Every server power supply must show its ratings, safety marks and serial number. They go on a label on top of its steel case, to be read with the unit out of the server.

- Datum: the case's left front corner; x right, y back.
- The flat top starts at x 1.8, beside a rounded edge, and at y 32, behind a fan opening. A notch for a key in the bay starts at y 184.
- The case slides in and out under a roof with 0.5 mm of clearance.
- The surface is galvanised and gets warm, up to about 60 °C.
- The print needs at least 50 cm².
- 200,000 a year, applied after the final test.

Sliding under a roof with 0.5 mm to spare calls for something thin that doesn't tear or lift. I choose self-adhesive PET film, 0.1 mm thick: it leaves 0.4 mm of clearance and stands the warmth, where paper would scuff.

The label is 41.5 × 144.5 mm, or 60 cm², more than the print needs. It starts at x = 2.5, so that no edge lies on the rounded corner of the case, and at y = 33.5, 1.5 mm behind the fan opening. It ends at y = 178, 6 mm ahead of the key's notch, so the key never touches it. Corners of 2 mm radius are less likely to peel when the case slides. The outline is cut on a steel-rule die.

The part in CadQuery (millimetres):

```python
"""Rating label."""

import cadquery as cq

LABEL_X = (2.5, 44)
LABEL_Y = (33.5, 178)
LABEL_T = 0.1

result = (
    cq.Workplane("XY")
    .center(sum(LABEL_X) / 2, sum(LABEL_Y) / 2)
    .rect(LABEL_X[1] - LABEL_X[0], LABEL_Y[1] - LABEL_Y[0])
    .extrude(LABEL_T)
    .edges("|Z")
    .fillet(2)
)
```
